On top of a motor's aluminium housing the power lead's connections need a closed, hose-proof box: 50,000 a year. Datum: the housing's flat top; x = 0 is its middle and y runs to the rear. The flat is 50 mm wide, ends at y = 48, and has 25 mm of free height.

- M3 threads at x = ±14.8, y = 13 and 38. They run through into the motor. A 1.5 mm gasket should be squeezed to 1.15 mm.
- A 10 mm wide plug stands 5.5 mm high at y = 39.9, its wires coming from the front. An earth terminal, 4.4 mm high, is at x = 12, y = 29.6.
- A steel key, 4 mm wide, lies from y = 3 to 15 and stands 1 mm proud. It must not work its way out.
- The 7.5 mm lead leaves forward. A hollow M12 x 1 screw enters 7 mm and squeezes an 11 mm bush to 5.2 mm; behind it a 9.5 mm ferrule must hold a 30 N pull.

The housing reaches 100 °C.

Glass-filled nylon with a V0 rating is moulded open side down; a slide forms the nozzle, which is tapped later. The box is 38 x 45 mm, 19.4 mm high at most, with 2.3 mm walls.

Screw, bush and seat need 14 mm of depth behind the nozzle's mouth. A nozzle that long would stick out and be knocked in transit, so it is only 5.5 mm long and the bore continues in a boss that hangs from the roof. The ferrule bears on the boss's rear end. Under the boss a pad reaches down to 1.3 mm above the housing. That is 0.3 mm over the key, so it keeps the key in without resting on it.

Four columns carry the screws and stand on the housing itself, which limits the gasket's squeeze. The gasket runs outside them, because the threads open into the motor. The screw heads sit in recesses that are open to the sides. Their holes come out inside the gasket, so a nylon sealing washer, 3 x 6 x 0.5 mm, must go under each head to keep water out.

The model, in CadQuery:

```python
"""Cable cover."""

import math
import cadquery as cq

SQUARE = 80
CORE_DRAFT = 3
MOULD_DRAFT = 1
STATOR_KEY_W = 4
NOTCH_FLOOR = 37
STATOR_KEY_LIFT = 0.3  # the pad under the boss stands this far over the key
GASKET_GAP = 1.15
BOX_W = 38
BOX_L = 45
BOX_R = 2
SHOULDER_H, CROWN_H, CROWN_W = (17.8, 13.9), (19.3, 18.7, 15.3), 22  # front to rear
BOX_SCREW_X, BOX_SCREW_YS, BOX_SEAT_HS, BOX_RECESS_D, BOX_NOTCH_W = 14.8, (13, 38), (13.5, 11.5), 6.2, 5
BOX_WALL = 2.3
COLUMN_D = 8.6
BOX_HOLE = (3.55, 3.25)
BOX_GASKET_W = 2.4
NOZZLE_D, NOZZLE_L, NOZZLE_H, NOZZLE_ROOT_R = 16, 5.5, 9.3, 0.8
BOSS_W = 14.6
POWER_GLAND = dict(lead=7.5, thread=12, flats=14.4, circle=11, pin=1.4)
GLAND_GAP = 1
GLAND_STEM = 6.5
GLAND_PITCH = 1
GLAND_NOSE = 1.5
BUSH_L = 6
BUSH_SQUEEZE = 0.8
SEAT_WALL = 1.8
GLAND_THREAD = GLAND_STEM + GLAND_NOSE - GLAND_GAP
GLAND_DEPTH = GLAND_THREAD + BUSH_L - BUSH_SQUEEZE
FERRULE_AT = GLAND_DEPTH + SEAT_WALL


def lean(height, angle):
    return height * math.tan(math.radians(angle))


BOX_SEATS = [(side * BOX_SCREW_X, y, h) for y, h in zip(BOX_SCREW_YS, BOX_SEAT_HS) for side in (-1, 1)]
BOX_SCREWS = [(x, y) for x, y, _ in BOX_SEATS]
BOX_MOUTH = cq.Plane(origin=(0, -NOZZLE_L, NOZZLE_H), xDir=(1, 0, 0), normal=(0, -1, 0))


def gland_bore(gland):
    """A nozzle's bore, down from its mouth: the thread's core, which seats the bush, and the way for the lead."""
    seat, way = (gland["thread"] - GLAND_PITCH) / 2, gland["lead"] / 2 + 0.25
    lead_way = cq.Workplane(BOX_MOUTH).circle(way).extrude(-FERRULE_AT - 0.5)
    return cq.Workplane(BOX_MOUTH).circle(seat).extrude(-GLAND_DEPTH).union(lead_way)


def box_body(inset):
    """The cable cover's crowned shape; with an inset, the room inside it."""
    base = (
        cq.Sketch()
        .rect(BOX_W - 2 * inset, BOX_L - 2 * inset)
        .vertices()
        .fillet(max(BOX_R - inset, 1))
        .reset()
    )
    body = (
        cq.Workplane("XY", origin=(0, BOX_L / 2, GASKET_GAP))
        .placeSketch(base)
        .extrude(max(CROWN_H) + 1, taper=MOULD_DRAFT)
    )
    front, middle, rear = (h - inset for h in CROWN_H)
    body = body.cut(
        cq.Workplane("YZ")
        .moveTo(0, front)
        .threePointArc((BOX_L / 2, middle), (BOX_L, rear))
        .lineTo(BOX_L, 30)
        .lineTo(0, 30)
        .close()
        .extrude(BOX_W, both=True)
    )
    front, rear = (h - inset for h in SHOULDER_H)
    for side in (-1, 1):
        body = body.cut(
            cq.Workplane("YZ", origin=(side * (CROWN_W / 2 - inset), 0, 0))
            .polyline([(0, front), (BOX_L, rear), (BOX_L, 30), (0, 30)])
            .close()
            .extrude(side * BOX_W)
        )
    return body


def screw_slots(width, screws=BOX_SCREWS, z=0):
    """Round-ended shapes from the cable cover's screws out through its sides."""
    return (
        cq.Workplane("XY", origin=(0, 0, z))
        .pushPoints([(1.5 * x, y) for x, y in screws])
        .slot2D(BOX_SCREW_X + width, width)
    )


def box_columns(width, height, taper=0):
    """The rear two fill the cable cover's corners."""
    x, y = BOX_SCREWS[3]
    rear = (
        cq.Workplane("XY")
        .moveTo(x - width / 2, BOX_L)
        .lineTo(x - width / 2, y)
        .tangentArcPoint((x, y - width / 2), relative=False)
        .lineTo(2 * x, y - width / 2)
        .lineTo(2 * x, BOX_L)
        .close()
        .extrude(height, taper=taper)
    )
    front = screw_slots(width, BOX_SCREWS[1:2]).extrude(height, taper=taper)
    return front.union(rear).mirror("YZ", union=True)


def bush_boss():
    """Hangs from the cable cover's roof behind the nozzle; the ferrule bears on its end, and the pad under it keeps the stator key in."""
    half, top, low, end = BOSS_W / 2, max(CROWN_H), NOZZLE_H - BOSS_W / 2, FERRULE_AT - NOZZLE_L
    flare = lean(top - low, MOULD_DRAFT)
    pad, sole = STATOR_KEY_W / 2, NOTCH_FLOOR + STATOR_KEY_W + STATOR_KEY_LIFT - SQUARE / 2
    root = pad + lean(NOZZLE_H - sole, CORE_DRAFT)
    boss = (
        cq.Workplane("XZ")
        .polyline([(-half - flare, top), (-half, low), (half, low), (half + flare, top)])
        .close()
        .extrude(-(end + 1))
        .edges("|Y and <Z")
        .fillet(half - 0.5)
    )
    key_pad = (
        cq.Workplane("XZ")
        .polyline([(-root, NOZZLE_H), (-pad, sole), (pad, sole), (root, NOZZLE_H)])
        .close()
        .extrude(-(end + 1))
    )
    # the end face leans with the mould's draft
    middle = NOZZLE_H + BOSS_W / 3
    length = (
        cq.Workplane("YZ")
        .polyline([
            (0, 0),
            (end + lean(0 - middle, MOULD_DRAFT / 2), 0),
            (end + lean(top - middle, MOULD_DRAFT / 2), top),
            (0, top),
        ])
        .close()
        .extrude(BOSS_W, both=True)
    )
    return boss.union(key_pad).intersect(length)


def box_room():
    """The cable cover's inside, between the four screw columns and round the boss that holds the bush."""
    return (
        box_body(BOX_WALL)
        .cut(box_columns(COLUMN_D, max(CROWN_H), taper=-MOULD_DRAFT / 2))
        .cut(bush_boss())
    )


def nozzle():
    """Down from its mouth, with a blend into the cable cover's front."""
    root, flare, face = NOZZLE_D / 2, NOZZLE_D / 2 + NOZZLE_ROOT_R, NOZZLE_L + 0.3
    return (
        cq.Workplane("XY", origin=(0, -NOZZLE_L, NOZZLE_H))
        .polyline([
            (0, 0),
            (root - lean(NOZZLE_L, MOULD_DRAFT), 0),
            (root, face - 0.4),
            (flare, face),
            (flare, face + 1),
            (0, face + 1),
        ])
        .close()
        .revolve(360, (0, 0, 0), (0, 1, 0))
        .edges(cq.selectors.RadiusNthSelector(1))
        .fillet(NOZZLE_ROOT_R)
        .edges("<Y")
        .fillet(0.3)
    )


def cable_cover_moulding():
    """Junction box of the power lead; z = 0 is the frame's top."""
    below = cq.Workplane("XY").box(2 * BOX_W, 3 * BOX_L, GASKET_GAP, centered=(True, True, False))
    cover = box_body(0).cut(box_room()).union(nozzle()).cut(below)

    # the columns stand on the frame: they locate the gasket and limit its squeeze
    inside_gasket = cq.Workplane("XY", origin=(0, BOX_L / 2, 0)).box(
        BOX_W - 2 * BOX_GASKET_W - 0.4,
        BOX_L - 2 * BOX_GASKET_W - 0.4,
        GASKET_GAP,
        centered=(True, True, False),
    )
    feet = (
        box_columns(COLUMN_D, GASKET_GAP)
        .intersect(inside_gasket)
        .cut(screw_slots(BOX_HOLE[0] + 0.1).extrude(GASKET_GAP))
    )
    cover = cover.union(feet).cut(gland_bore(POWER_GLAND))

    # screw recesses, open to the sides
    for x, y, seat in BOX_SEATS:
        recess = cq.Solid.makeCone(
            BOX_RECESS_D / 2, BOX_RECESS_D / 2 + lean(10, MOULD_DRAFT), 10, pnt=cq.Vector(x, y, seat)
        )
        notch = screw_slots(BOX_NOTCH_W, [(x, y)], seat).extrude(10, taper=-MOULD_DRAFT)
        hole = cq.Solid.makeCone(BOX_HOLE[0] / 2, BOX_HOLE[1] / 2, seat, pnt=cq.Vector(x, y, 0))
        cover = cover.cut(recess).cut(notch).cut(hole)
    return cover


thread = cq.Workplane(BOX_MOUTH).circle(POWER_GLAND["thread"] / 2).extrude(-GLAND_THREAD)

result = cable_cover_moulding().cut(thread)
```
